Two of these carry the charging current, at 5 V, from a bench stand's spring pins to the circuit board inside a pipette's handle, so 10,000 are needed a year. Each is soldered in a Ø1.5 hole through a board 1 mm thick and passes square to it through a Ø2.9 hole in the housing, whose outer surface lies 23.5 mm from the board's face; the pin must meet metal before it meets the housing. The exposed end is touched by gloves and wiped with 70% ethanol.

One solid pin does the whole job, without a wire or a second joint. Its body is Ø2.5, which leaves 0.2 mm all round in the housing, and 24.2 mm long, so its end stands about 0.7 mm proud for the stand's pin. A 0.4 mm chamfer takes off the sharp edge.

The tail is Ø1.3 and 1.8 mm long. It passes the board by 0.8 mm, enough for a solder fillet. The shoulder above it rests on the board, sets the height and takes the push of the stand, so the solder does not.

With a single step in diameter, the part is quickly turned from Ø2.5 brass rod on a sliding-head lathe, which suits 10,000 a year. The tail and the chamfer cost under 6% of the metal, besides the parting cut. Heading would not do: the tail has 73% less section than the body, while wire extruded free in a die loses only about 30% in one blow, and is left with a cone instead of the flat shoulder that rests on the board. The rod must be free-cutting brass, C360: C260, the usual brass for cold forming, has only about 30% of its machinability. C360 also solders well but tarnishes, so it gets 0.5 µm of gold over nickel to keep the contact clean.

CAD program (OpenSCAD, mm):

```openscad
// Stand contact.

$fn = 96;

contact = 2.5;
contact_tail = 1.3;
contact_length = 24.2;
contact_outline = [
    [0, -1.8], [contact_tail / 2, -1.8], [contact_tail / 2, 0], [contact / 2, 0],
    [contact / 2, contact_length - 0.4], [contact / 2 - 0.4, contact_length], [0, contact_length]
];

// A round body about Z from its (radius, height) outline.
module turned(points) {
    rotate_extrude()
        polygon(points);
}

turned(contact_outline);
```
